In a contactor, a magnet drives three contact bridges through this part, between 400 V arcs.
- x, y from the middle pole; z from the base's rear. It moves back 5.5 mm from the cover, which fills z 95 to 97.
- Bridges: 5.5 x 2 mm, 2.2 mm hole, pitch 11.3 mm, resting at z 68.4. They touch after 4 mm; 4.8 mm springs, fitted at 11.6 mm, end at 6 N.
- Armature: 16 mm wide, back z 56.5, 3 mm slotted spring pin (up to 3.5 mm before it is pressed in) at z 53, 29 N.
- Return springs: 4.4 mm bore, x ±13, ending at z 60.
- Control bridge: 3.6 x 0.8 mm, 1.6 mm hole, at x 21.7, z 71.9 (make contact) or 77.6 (break contact), shielded from arcs. Its 3 mm spring is fitted at 7.2 mm (make) or 5.7 mm (break).
- The front block's slider grips through the cover's 4.6 mm square opening, with a 2.4 mm slot at z 103 to 104.5.
- 100,000 closings, −5 to 40 °C. 60,000 parts a year.

Arcs burn on both sides of this part, so it is glass-filled polyester, a thermoset that does not melt. Injection moulding gives all its windows in one piece.

Three columns, 9 mm square, each have a 6 mm wide window for a bridge and its spring. A 2 mm peg, 4.5 mm tall, guides the bridge: 1.5 mm of lift and 2 mm of copper still leave it on the peg.

Two cheeks straddle the armature. Beside the pin's hole they carry 29 N / 7.4 mm² = 4 MPa, before the shock of closing. The hole is 3.6 mm, so the spring pin passes at its full 3.5 mm on the way into the armature. Pressed in to 3 mm, it has play, so the armature can settle flat on its core.

The side arm's window has pegs at both ends, and takes the control bridge either way round, as a make or a break contact. A shutter 1.35 mm thick stands between it and the poles.

The stem is 4 mm square up to z 102.5, so it still fills the cover's opening after 5.5 mm of travel. A T-head on a 2 mm neck takes the slider.

The model, in FreeCAD:

```python
"""Carrier. Its stem stays in the cover's slot over the whole stroke, and ends in a T-head for the auxiliary block.
The shutter on its side arm parts the 400 V poles from the control contacts"""

import math

import FreeCAD as App
import Part
from FreeCAD import Vector

DRAFT = 0.5
STROKE, OVERTRAVEL = 5.5, 1.5
GAP = STROKE - OVERTRAVEL
STACK = 16
ARMATURE_BACK = 56.5
ARMATURE_PIN_Z = 53
ARMATURE_PIN_D = 3
ARMATURE_FLOAT = 0.3  # the carrier's holes pass the pin uncompressed; it pulls on their rear side
RETURN_X = 13
RETURN_SEAT = 60
POLE_PITCH = 11.3
HOUSING_TOP = 95
CHAMBER_FLOOR = 60
CONTACT_T = 2
CONTACT_W = 5.5
TIP_T = 1.2
ARM_TOP = CHAMBER_FLOOR + CONTACT_T
SILL = ARM_TOP + 2 * TIP_T + GAP
WINDOW_TOP, WEB_TOP, COLUMN, WEB_Y, HEAD_Z = 82, 84.5, 9, 2.95, (102.5, 104.5, 106.5)
SHUTTER_X, SHUTTER_Y, SHUTTER_Z = (18.25, 19.6), 7.5, (65.8, 88)
SHEET = 0.8
AUX_TIP_T = 0.8
AUX_W = 3.6
AUX_WINDOW = 8
SLIDER_Y = 2
AUX_RISE = SHEET + 2 * AUX_TIP_T + GAP  # from a make contact's seat to its bridge's sill
AUX_SEAT = 65.5
AUX_SILL = AUX_SEAT + AUX_RISE
STRIP_X = 21.7
POLES = [POLE_PITCH * i for i in (-1, 0, 1)]


def lean(length):
    return length * math.tan(math.radians(DRAFT))


def mirrored(half):
    """An outline from its right half."""
    return half + [(-x, z) for x, z in reversed(half)]


def drafted(x0, x1, z0, z1, start, end):
    """A block that has its full size at y = start, and narrows towards end."""
    d = lean(abs(end - start))
    a, b = (x0, x1, z0, z1), (x0 + d, x1 - d, z0 + d, z1 - d)
    if end < start:
        a, b, start, end = b, a, end, start
    return Part.makeWedge(a[0], start, a[2], b[2], b[0], a[1], end, a[3], b[3], b[1])


def prism(points, direction):
    return Part.Face(Part.makePolygon(points + points[:1])).extrude(direction)


def block(x0, x1, y0, y1, z0, z1, corner=0):
    body = Part.makeBox(x1 - x0, y1 - y0, z1 - z0, Vector(x0, y0, z0))
    if corner:
        body = body.makeFillet(corner, [e for e in body.Edges if e.BoundBox.ZLength > 1])
    return body


def post(x, d, start, end):
    return Part.makeCylinder(d / 2, abs(end - start), Vector(x, 0, min(start, end)))


def aux_window(arm, x, sill):
    """Window for a control bridge, with a peg on each sill for the bridge and its spring."""
    arm = arm.cut(block(x - AUX_W / 2 - 0.25, x + AUX_W / 2 + 0.25, -5, 5, sill, sill + AUX_WINDOW))
    return arm.multiFuse([
        post(x, 1.4, sill, sill + 2.6),
        post(x, 1.4, sill + AUX_WINDOW, sill + AUX_WINDOW - 2.6),
    ])


edge, cheek, x, saddle, (neck, head, top) = POLE_PITCH + COLUMN / 2, STACK / 2 + 0.2, COLUMN / 2, ARMATURE_BACK + 0.15, HEAD_Z
web = [(cheek, saddle), (cheek, 50), (cheek + 1.6, 50), (cheek + 1.6, RETURN_SEAT), (edge - 0.5, RETURN_SEAT), (edge - 0.5, WEB_TOP)]

# T-head
carrier = block(-2, 2, -SLIDER_Y, SLIDER_Y, head, top, corner=1)
bevel = prism([Vector(-3, SLIDER_Y - 1, head), Vector(-3, SLIDER_Y, head), Vector(-3, SLIDER_Y, head + 0.6)], Vector(6, 0, 0))
carrier = carrier.cut(bevel).cut(bevel.rotated(Vector(0, 0, 0), Vector(0, 0, 1), 180))

# Stem, web and side arm
arm = block(edge - 1, STRIP_X + 3.3, -SLIDER_Y, SLIDER_Y, AUX_SILL - 2, AUX_SILL + AUX_WINDOW + 2)
parts = [
    block(-1, 1, -SLIDER_Y + 0.1, SLIDER_Y - 0.1, neck, top, corner=0.9),
    block(-2, 2, -SLIDER_Y, SLIDER_Y, HOUSING_TOP - 1, neck),
    prism([Vector(px, -WEB_Y, pz) for px, pz in mirrored(web)], Vector(0, 2 * WEB_Y, 0)),
    aux_window(arm, STRIP_X, AUX_SILL),
]

# Columns, shutter and return spring pegs
for side in (-1, 1):
    parts.append(drafted(-x, x, saddle, HOUSING_TOP, 0, side * x))
    for pole in (POLES[0], POLES[2]):
        parts.append(drafted(pole - x, pole + x, RETURN_SEAT + 1, HOUSING_TOP, 0, side * x))
    parts.append(drafted(*SHUTTER_X, *SHUTTER_Z, 0, side * SHUTTER_Y))
    parts.append(post(side * RETURN_X, 4.1, RETURN_SEAT, RETURN_SEAT - 2))
carrier = carrier.multiFuse(parts).removeSplitter()

# Contact windows and pockets, then the pegs in the windows
pegs = []
for pole in POLES:
    for side in (-1, 1):
        carrier = carrier.cut(drafted(pole - CONTACT_W / 2 - 0.25, pole + CONTACT_W / 2 + 0.25, SILL - lean(x), WINDOW_TOP + lean(x), side * x, 0))
        carrier = carrier.cut(drafted(pole - x + 1.5, pole + x - 1.5, WINDOW_TOP + 2, HOUSING_TOP - 2, side * x, side * 0.8))
    pegs.append(post(pole, 2, SILL - 1, SILL + 4.5))
    pegs.append(post(pole, 3.4, WINDOW_TOP + 1, WINDOW_TOP - 2))
carrier = carrier.multiFuse(pegs)

# Armature pin
pin_hole = Part.makeCylinder(ARMATURE_PIN_D / 2 + ARMATURE_FLOAT, 2 * edge, Vector(-edge, 0, ARMATURE_PIN_Z + ARMATURE_FLOAT), Vector(1, 0, 0))
carrier = carrier.cut(pin_hole)

result = carrier.removeSplitter()
Part.show(result)
```
